In the wheel drive of a small robot, a gearmotor's shaft turns the wheel's gear through this pinion. The gear has 32 teeth of module 1.5, 45 mm from the shaft's axis. All lengths are from the gearmotor's mounting face. The shaft is 10 mm thick and ends at 25.5 mm. Its 3 mm key lies from 10 to 24 mm and stands 1.2 mm proud. The gear's teeth span 9.5 to 19.5 mm, and the casing leaves room from 9 to 27 mm. Peak torque on the pinion is 11 Nm, in grease, both ways. The pinion must not creep along the shaft. With four in each robot, 200 are made a year.

A centre distance of 45 mm and a 32-tooth mate of module 1.5 leave 28 teeth. The blank is turned from steel C45, and the teeth are hobbed.

The teeth are 9.5 mm wide, from 9.5 to 19 mm, on the side nearest the motor so that the tooth force bends its shaft least. At 11 Nm that force is 11/0.021 = 524 N, and the tooth root sees about 105 MPa.

A hub 22 mm across fills the rest of the length. It carries an M3 set screw a quarter turn from the keyway, which stops the pinion creeping. The key passes the torque: 2.2 kN on 11 x 1.2 mm of flank is 167 MPa.

Eight 5.5 mm holes save weight. They leave only 1.9 mm of rim under the tooth roots, less than a tooth's depth, so the rim has to be proved at peak torque. Blackening and grease keep rust off.

CAD program (build123d, mm):

```python
"""Drive pinion, its axis along z. The gearmotor's mounting face lies at z = 75, and its shaft points to -z."""

import math
from build123d import *

DRIVE_MODULE = 1.5
DRIVE_TEETH = (28, 32)
GEAR_Y = (54.5, 66.5)
PINION_Y = 49
LEAD = 0.5  # lead-in chamfer of the bore


def block(x, y, z):
    """A box between two limits on each axis."""
    return Solid.make_box(*(abs(b - a) for a, b in (x, y, z)), Plane((min(x), min(y), min(z))))


def prism(face, axis, start, end):
    """An outline drawn in (y, z), (x, z) or (x, y), run along x, y or z."""
    plane, way = {"x": (Plane.YZ.offset(start), (1, 0, 0)), "y": (Plane.XZ.offset(-start), (0, 1, 0)), "z": (Plane.XY.offset(start), (0, 0, 1))}[axis]
    return Solid.extrude(plane * face, Vector(way) * (end - start))


def rod(d, axis, at, start, end):
    """A cylinder along x, y or z through the point at of the two other axes."""
    return prism(Face(Wire.make_circle(d / 2, Plane((*at, 0)))), axis, start, end)


def ring_of(diameter, count, start=0, centre=(0, 0)):
    return [(centre[0] + diameter / 2 * cos(start + 360 * k / count), centre[1] + diameter / 2 * sin(start + 360 * k / count)) for k in range(count)]


def spot(axis, at, level):
    return {"x": (level, *at), "y": (at[0], level, at[1]), "z": (*at, level)}[axis]


def unit(axis, sign=1):
    return Vector(spot(axis, (0, 0), math.copysign(1, sign)))


def drill(axis, points, d, start, end):
    """Feature: plain holes."""
    add([rod(d, axis, p, start, end) for p in points], mode=Mode.SUBTRACT)


def seat(axis, at, d, start, end, lead=LEAD):
    """Feature: a bore with a lead-in at its start."""
    drill(axis, [at], d, start, end)
    add(Solid.make_cone(d / 2 + lead, d / 2, lead, Plane(spot(axis, at, start), z_dir=unit(axis, end - start))), mode=Mode.SUBTRACT)


def cos(degrees):
    return math.cos(math.radians(degrees))


def sin(degrees):
    return math.sin(math.radians(degrees))


def flank(teeth, module, radius, backlash):
    """Half the angle that an involute tooth takes at a radius."""
    base = module * teeth / 2 * cos(20)
    involute = lambda r: math.sqrt(max(r * r / base ** 2 - 1, 0)) - math.acos(min(base / r, 1))
    return (math.pi / 2 - backlash / module) / teeth + involute(module * teeth / 2) - involute(radius)


def spur(teeth, module, backlash=0.1):
    """A spur gear's section, a tooth on +x."""
    pitch = module * teeth / 2
    root, tip = pitch - 1.25 * module, pitch + module
    low = max(pitch * cos(20), root + 0.3 * module)
    with BuildSketch() as sketch:
        with BuildLine():
            for k in range(teeth):
                at = lambda r, side, k=k, more=0: (r * math.cos(a := 2 * math.pi * k / teeth + side * (flank(teeth, module, r, backlash) + more)), r * math.sin(a))
                foot = 0.15 * module / root
                Line(at(root, -1, more=foot), at(low, -1))
                ThreePointArc(at(low, -1), at(pitch, -1), at(tip, -1))
                Line(at(tip, -1), at(tip, 1))
                ThreePointArc(at(tip, 1), at(pitch, 1), at(low, 1))
                Polyline(at(low, 1), at(root, 1, more=foot), at(root, -1, k + 1, foot))
        make_face()
    return sketch.face()


teeth_y = (GEAR_Y[0] + 1.5, GEAR_Y[1] - 1)
with BuildPart() as pinion:
    extrude(Pos(0, 0, teeth_y[0]) * spur(DRIVE_TEETH[0], DRIVE_MODULE), teeth_y[1] - teeth_y[0])
    add(rod(22, "z", (0, 0), PINION_Y, teeth_y[0]))
    seat("z", (0, 0), 10.02, teeth_y[1], PINION_Y)
    add(block((0, 6.4), (-1.51, 1.51), (PINION_Y, teeth_y[1])), mode=Mode.SUBTRACT)  # DIN 6885
    drill("y", [(0, PINION_Y + 3.5)], 3, 0, 12)
    drill("z", ring_of(29, 8, 22.5), 5.5, *teeth_y)

result = pinion.part
```
